Five small lights on a toy quadcopter show a beginner which way it is facing. Each is a standard 3 mm LED with a body 4.2 mm long and a flange 3.8 mm across, 1 mm thick. Design the window that covers it, one part for all five places. Take the front of the LED's flange as datum. In two places the window is trapped in a round recess 8.0 mm across and 1.1 mm deep, in front of the datum, with a 5.6 mm hole leading out. In two more it is glued from outside to a flat face 7.8 mm across with a 4.0 mm hole for the LED. The fifth, in the nose, looks out through an arch 5.6 mm wide, which reaches 5.1 mm in front of the datum. The light should be seen from the side as well as head-on. It may be knocked on landing. 250,000 a year.

Clear polycarbonate takes knocks and glues well, and an injection mould with many cavities suits a part this small.

It is a round cap. The flange is 7.4 mm across and 1.1 mm thick: it fills the depth of the recess, so the lens cannot move endways, and it gives a wide ring for glue on the flat faces. The 5.4 mm body passes the 5.6 mm openings with 0.1 mm to spare all round.

The body ends in a dome 5.6 mm from the datum. In the recessed places it stands well out of its hole, so it can be seen from the side. In the nose the arch hides all but the last 0.5 mm from the side, which is too little. The shells' designer is therefore asked to move the lamp's seat there 2 mm forward. The arch then reaches 3.1 mm in front of the datum, so 2.5 mm of the dome shows, and the LED's own tip stands 1.1 mm clear of the arch. A lens 2 mm longer would instead leave that tip 0.9 mm inside the arch, and its solid end, 3.2 mm thick, would be prone to sink marks. So the lens keeps its length, and one part serves all five places once the seat has moved. That must happen before the shells are made; until then, the nose light can't be seen well enough from the side.

A 3.1 mm bore, 4.4 mm deep, takes the LED from behind with a little room for glue. Its end is rounded like the LED's own. This leaves walls of about 1.2 mm at the side and front, even enough to mould without sink marks. A small chamfer leads the LED in.

The part in build123d (millimetres):

```python
"""Lamp lens. Its flange's back lies on z = 0, and it points to +Z."""

from build123d import *

LED_LENGTH = 4.2
LENS_D, LENS_FLANGE, LENS_LENGTH, LENS_BORE = 5.4, (7.4, 1.1), 5.6, 3.1

r, bore, (flange, thick) = LENS_D / 2, LENS_BORE / 2, LENS_FLANGE
with BuildPart() as lens:
    with BuildSketch(Plane.XZ):
        with BuildLine():
            Polyline((0, LED_LENGTH + 0.2), (0, LENS_LENGTH))
            RadiusArc((0, LENS_LENGTH), (r, LENS_LENGTH - r), r)
            Polyline((r, LENS_LENGTH - r), (r, thick), (flange / 2, thick), (flange / 2, 0), (bore + 0.2, 0), (bore, 0.2), (bore, LED_LENGTH + 0.2 - bore))
            RadiusArc((bore, LED_LENGTH + 0.2 - bore), (0, LED_LENGTH + 0.2), -bore)
        make_face()
    revolve(axis=Axis.Z)

result = lens.part
```
